This is the front half of a toy robot's pelvis, 100,000 a year, which joins two swinging legs to the trunk; sizes are in mm from the middle plane, the floor and the seam with the back half. Each leg has a journal 168 high, 18 across at the side wall and 17.6 at its end, 14.6 from the middle, where a 22 mm disc is fixed; a 6 mm steel pin per leg lies parallel to it, 16 ahead, reaching to 2.8 from the middle, and a rocker turns on a vertical 4 mm pin in the middle, between 173.5 and 184 high. The chest's waist enters from above, with 6.1 mm holes at ±19, 199.5 high, the back half's 2.6 x 8 mm tapping screws come there and at (0, 159), in tubes that reach 9 and 3 past the seam, a triangular badge sits in front at 198.5, and the part bears 7 N of trunk, ±10° of leg swing and a 90 N pull on a leg.

Everything that turns here lies in the seam plane or in a slot that is open to it, so the legs can be laid in from behind and no bearing needs a side core. I mould the half in ABS with 2 mm walls.

Each hip has two half bearings: 18.2 mm in the side wall and 17.8 mm in a rib 15.7 mm from the middle. The spread between them steadies the leg. The same rib stops the 22 mm disc when a leg is pulled outward; that load is to be tested.

The steel pins drop into a slot with a round bottom of 6.1 mm, which flares toward the seam to guide them. Two small ribs with 4.2 mm half bores take the rocker's pin.

The upper two screw bosses are 5.4 mm across at the tip and 5.7 mm where they pass through the chest's holes, so they tie the trunk to the pelvis as well as closing it. The badge gets a recess 0.6 mm deep and a 3 mm hole.

CAD program (CadQuery, mm):

```python
"""Pelvis front. X runs from the middle plane, Y up from the floor, and Z forward from the seam."""

import math
import cadquery as cq

WALL = 2.0
DRAFT = 1.5
RIB_DRAFT = 0.6
RIB = 1.1  # at its tip
COVE = 0.7
PLAY = 0.2  # of a moulded journal
FAR = 60  # beyond every shell
TORSO = [(193, -29, 29, 23, 28, 2.6), (206, -31.5, 31.5, 25, 31, 2.6), (214, -34.5, 34.5, 27, 33.5, 2.6), (224, -42, 42, 32, 37, 2.8), (235, -49.5, 49.5, 36, 40, 3.1),
         (250, -54.5, 54.5, 37.5, 41.5, 4), (265, -56, 56, 37.5, 41.5, 4), (276, -55, 55, 37, 39.5, 3.8), (285, -51.5, 51.5, 34, 35, 3.7), (291, -44, 44, 28, 28, 3.1), (294.5, -33, 33, 22, 22, 2.5)]
WAISTBAND = [(191.5, -36.5, 36.5, 29.5, 35, 3), (206.5, -35.5, 35.5, 28.5, 34, 3)]
BELT = [(190, -39.5, 39.5, 31.5, 36.5, 3.2), (199.5, -38, 38, 31, 36.5, 3.2)]
CROTCH = [(153.5, -30, 30, 11, 12, 4), (158, -30.5, 30.5, 18, 21, 4.5), (168, -31, 31, 24, 27, 5), (182, -31, 31, 27, 30.5, 5), (199, -31, 31, 27.5, 31.5, 5)]
APRON = [(152, -7, 7, 12, 14, 3), (157, -12, 12, 20, 25, 3.5), (168, -17, 17, 26.5, 32, 4), (182, -21, 21, 30, 35.5, 4.5), (198.5, -22, 22, 30, 35.5, 4.5)]
BUCKLE = [(-4, 188), (4, 188), (10.5, 200), (7.5, 205.3), (-7.5, 205.3), (-10.5, 200)]
BADGE_Y, BADGE_R, BUCKLE_Z = 198.5, 7, 38.5
HIP_Y = 168
LINE_DEPTH = 0.4
BOSS_D, PILOT_D = 5.4, 2.1
SPIGOT_D, SPIGOT = 4.6, 1.2
PEG_D = 3
PELVIS_SCREWS = [(-19, 199.5), (19, 199.5), (0, 159)]
PILOT_DEPTH = 21  # as deep as a slender core pin reaches
TUBE_REACH = {**dict.fromkeys(PELVIS_SCREWS[:2], 9), PELVIS_SCREWS[2]: 3}
HIP_D = 18
HIP_RIB_X = 15.7
CRANK_R = 16
ROCKER_PIN_D = 4
ROCKER_BEARINGS = (-2.9, -9)
LINK_AHEAD = 16
LINK_PIN = (6, 50)
LINK_SEAT_X = 5.5


def sin(degrees):
    return math.sin(math.radians(degrees))


def cos(degrees):
    return math.cos(math.radians(degrees))


def tan(degrees):
    return math.tan(math.radians(degrees))


def polar(r, angle, centre=(0, 0)):
    return centre[0] + r * cos(angle), centre[1] + r * sin(angle)


def smooth(rows, count):
    """Rows at even steps, on curves that pass through the given ones and never overshoot them."""
    steps = [math.hypot(b[0] - a[0], max(abs(v - u) for u, v in zip(a[1:4], b[1:4]))) for a, b in zip(rows, rows[1:])]
    rates = [[(v - u) / h for u, v in zip(a, b)] for a, b, h in zip(rows, rows[1:], steps)]
    slopes = [rates[0], *([2 * p * q / (p + q) if p * q > 0 else 0 for p, q in zip(a, b)] for a, b in zip(rates, rates[1:])), rates[-1]]
    out = []
    for i in range(count):
        s, k = i * sum(steps) / (count - 1), 0
        while k < len(steps) - 1 and s > steps[k]:
            s, k = s - steps[k], k + 1
        t, h = s / steps[k], steps[k]
        out.append([(1 + 2 * t) * (1 - t) ** 2 * a + t * (1 - t) ** 2 * h * p + t * t * (3 - 2 * t) * b + t * t * (t - 1) * h * q
                    for a, b, p, q in zip(rows[k], rows[k + 1], slopes[k], slopes[k + 1])])
    return out


def inset_rows(rows, inset, open_below):
    """The rows of the surface that lies so far inside."""
    if not inset:
        return rows
    fine, way = smooth(rows, 1500), math.copysign(1, inset)
    low, high = rows[0][0] + (-inset if open_below else inset), rows[-1][0] - inset
    out = []
    for row in smooth(rows, 40):
        y = low + (row[0] - rows[0][0]) * (high - low) / (rows[-1][0] - rows[0][0])
        at = max(y, rows[0][0])
        near = [(q, math.sqrt(max(inset ** 2 - (q[0] - at) ** 2, 0))) for q in fine if abs(q[0] - at) <= abs(inset) + 1e-6]
        out.append((y, way * max(way * q[1] + d for q, d in near), *(way * min(way * q[k] - d for q, d in near) for k in (2, 3)), row[4]))
    return out


def section(y, x0, x1, depth, n, base, slope, tilt):
    """Half a rounded outline from the base line to its depth; slope is the draft of its flanks, tilt that of an end."""
    middle, half, high = (x0 + x1) / 2, (x1 - x0) / 2, depth - base
    lean = min(slope * high, 0.6 * half)
    fine = []
    for k in range(401):
        c, rise = cos(k * 0.45), sin(k * 0.45) ** (2 / n) if 0 < k < 400 else 0
        fine.append(cq.Vector(middle + (half - lean * rise) * math.copysign(abs(c) ** (2 / n), c), y + tilt * high * rise, base + high * rise))
    run = [0]
    for a, b in zip(fine, fine[1:]):
        run.append(run[-1] + (b - a).Length)
    points = [fine[0]]
    for k in range(1, 16):
        s = run[-1] * k / 16
        i = sum(r <= s for r in run) - 1
        points.append(fine[i] + (fine[i + 1] - fine[i]) * ((s - run[i]) / (run[i + 1] - run[i])))
    points.append(fine[-1])
    ways = [cq.Vector(-lean, way * tilt * high, way * high).normalized() * (run[-1] / 16) for way in (1, -1)]
    curve = cq.Edge.makeSpline(points, tangents=ways, parameters=list(range(17)), scale=False)
    return cq.Wire.assembleEdges([curve, cq.Edge.makeLine(fine[-1], fine[0])])


def body(rows, inset=0, open_below=False):
    """The drafted front half of a sculpted body, reaching a little past its seam; with inset, the same surface further in."""
    rows = [(y, x0, x1, front, n) for y, x0, x1, _, front, n in rows]
    rows = smooth(inset_rows(rows, inset, open_below), min(4 * len(rows) - 4, 24))
    wires = []
    for k, row in enumerate(rows):
        a, b = rows[max(k - 1, 0)], rows[min(k + 1, len(rows) - 1)]
        steep = min(math.hypot(1, max(abs(b[1] - a[1]), abs(b[2] - a[2])) / (b[0] - a[0])), 4)
        tilt = tan(DRAFT) * (1 - 2 * k / (len(rows) - 1))
        wires.append(section(*row, -0.8 - 0.3 * inset, tan(DRAFT) * steep, tilt))
    return cq.Solid.makeLoft(wires)


def shifted(points, by):
    """A polygon with every side moved to its left."""
    out = []
    for before, p, after in zip(points[-1:] + points[:-1], points, points[1:] + points[:1]):
        normals = [cq.Vector(a[1] - b[1], b[0] - a[0]).normalized() for a, b in ((before, p), (p, after))]
        mitre = (normals[0] + normals[1]) * (1 / (1 + normals[0].dot(normals[1])))
        out.append((p[0] + by * mitre.x, p[1] + by * mitre.y))
    return out


def outline(points, z, grow=0, corner=0):
    """A flat outline through the points, grown all round, with rounded corners."""
    wire = cq.Wire.makePolygon([cq.Vector(x, y, 0) for x, y in shifted(points, -grow)], close=True)
    if corner:
        wire = wire.fillet2D(corner, wire.Vertices())
    return wire.moved(cq.Location(cq.Vector(0, 0, z)))


def prism(points, z0, z1, grow=0, corner=0, draft=0):
    """An outline drawn from z0 to z1, narrowing by its draft on the way."""
    foot = outline(points, z0, grow, corner)
    if not draft:
        return cq.Solid.extrudeLinear(foot, [], cq.Vector(0, 0, z1 - z0))
    loss = abs(z1 - z0) * tan(draft)
    top = outline(points, z1, grow - loss, corner and max(corner - loss, 0.3))
    return cq.Solid.makeLoft([foot, top], True)


def post(at, d, z0, z1, draft):
    """A round post or pin along Z, d across at z0, narrowing by its draft toward z1."""
    plane = cq.Plane(origin=(*at, z0), xDir=(cos(37), sin(37), 0), normal=(0, 0, z1 - z0))
    height = abs(z1 - z0)
    return cq.Solid.makeCone(d / 2, d / 2 - height * tan(draft), height).moved(cq.Location(plane))


def bore(d, start, end, at=(0, 0), heading=90):
    """A round way along a line of the seam plane; its ends are coned for draft."""
    cone = math.copysign(d / 2 * tan(3), end - start)
    plane = cq.Plane(origin=(*at, 0), xDir=(cos(heading), sin(heading), 0), normal=(-sin(heading), cos(heading), 0))
    return (
        cq.Workplane(plane)
        .polyline([(start - cone, 0), (start, d / 2), (end, d / 2), (end + cone, 0)])
        .close()
        .revolve(360, (0, 0, 0), (1, 0, 0))
        .val()
    )


def rib(w, h, at, start=-3):
    """A drafted rib from start out to the shell's wall."""
    gain = 2 * (FAR - start) * tan(RIB_DRAFT)
    return (
        cq.Workplane("XY", origin=(*at, start))
        .rect(w, h)
        .workplane(offset=FAR - start)
        .rect(w + gain, h + gain)
        .loft(ruled=True)
        .val()
    )


def bosses(spots):
    return [post(at, BOSS_D, TUBE_REACH[at], FAR, -0.5) for at in spots]


def spigots(spots):
    return [post(at, SPIGOT_D + 0.05, TUBE_REACH[at] + 1, TUBE_REACH[at] - SPIGOT, 1) for at in spots]


def screw_holes(spots, room):
    """Pilot holes, cored up to the wall."""
    holes = []
    for at in spots:
        z = TUBE_REACH[at]
        line = cq.Edge.makeLine(cq.Vector(*at, 0), cq.Vector(*at, FAR))
        ceiling = max([v.Z for v in line.intersect(room).Vertices()] + [z + 7])
        holes.append(post(at, PILOT_D + 0.1, z - 2, min(ceiling - 0.5, z + PILOT_DEPTH), 0.5))
    return holes


def beyond_seam():
    return cq.Workplane("XY", origin=(0, 100, -FAR / 2)).box(400, 600, FAR).val()


def pelvis_form(inset=0):
    bodies = [body(rows, inset) for rows in (WAISTBAND, BELT, CROTCH, APRON)]
    buckle = prism(BUCKLE, 25, BUCKLE_Z - inset, 0.8 - inset, 5 - inset, 4)
    if inset == WALL:
        bodies = [cq.Workplane(obj=room).faces("<Y or >Y").edges("not %LINE").fillet(COVE).val() for room in bodies]
        buckle = cq.Workplane(obj=buckle).faces(">Z").edges().fillet(COVE).val()
    return bodies[0].fuse(*bodies[1:], buckle).clean()


ROCKER_Y = HIP_Y + CRANK_R


def link_seat():
    """A slot with a round bottom for the links' pins; it flares toward the seam."""
    r = LINK_PIN[0] / 2 + 0.05
    return (
        cq.Workplane("YZ", origin=(-34, HIP_Y, 0))
        .moveTo(-r - 1.2, 0)
        .lineTo(r + 1.2, 0)
        .lineTo(r, LINK_AHEAD - 1)
        .lineTo(r, LINK_AHEAD)
        .threePointArc((0, LINK_AHEAD + r), (-r, LINK_AHEAD))
        .lineTo(-r, LINK_AHEAD - 1)
        .close()
        .extrude(68)
        .val()
    )


def pelvis_ways():
    ways = [bore(d, way * x0, way * x1, (0, HIP_Y), 0) for way in (-1, 1) for d, x0, x1 in ((HIP_D - PLAY, 14, 18), (HIP_D + PLAY, 24, 34))]
    ways.append(bore(ROCKER_PIN_D + PLAY, ROCKER_Y + ROCKER_BEARINGS[1] - 3, ROCKER_Y))
    waist = cq.Workplane("XY", origin=(0, 206.25, 0)).box(80, 7.5, 2 * FAR).val().cut(*bosses(PELVIS_SCREWS[:2]))
    ways.append(body(TORSO, -0.2, open_below=True).intersect(waist))
    return ways + [link_seat()]


def pelvis_ribs():
    """The rocker drops into the front half from above."""
    ribs = [rib(RIB + 0.2, 25, (way * HIP_RIB_X, HIP_Y)) for way in (-1, 1)]
    ribs += [rib(8, 1.4, (0, ROCKER_Y + y)) for y in ROCKER_BEARINGS]
    return ribs + [rib(RIB + 0.4, LINK_PIN[0] + 5, (way * LINK_SEAT_X, HIP_Y), LINK_AHEAD - 3) for way in (-1, 1)]


def badge_outline():
    return [polar(BADGE_R, angle, (0, BADGE_Y)) for angle in (30, 150, 270)]


room = pelvis_form(WALL)
part = pelvis_form().cut(room.cut(*bosses(PELVIS_SCREWS), *pelvis_ribs()).clean()).clean()
part = part.cut(beyond_seam(), *pelvis_ways()).clean()
part = part.fuse(*spigots(PELVIS_SCREWS)).clean()

buckle_line = prism(BUCKLE, BUCKLE_Z - LINE_DEPTH, FAR, -0.8, 3.4).cut(prism(BUCKLE, 30, FAR, -1.8, 2.4))
badge_seat = prism(badge_outline(), BUCKLE_Z - 0.6, FAR, 0.9, 1.8)
peg_hole = cq.Workplane("XY", origin=(0, BADGE_Y, 33)).circle(PEG_D / 2).extrude(FAR - 33).val()
part = part.cut(buckle_line).clean()
part = part.cut(*screw_holes(PELVIS_SCREWS, room), badge_seat, peg_hole).clean()

result = cq.Workplane(obj=part)
```
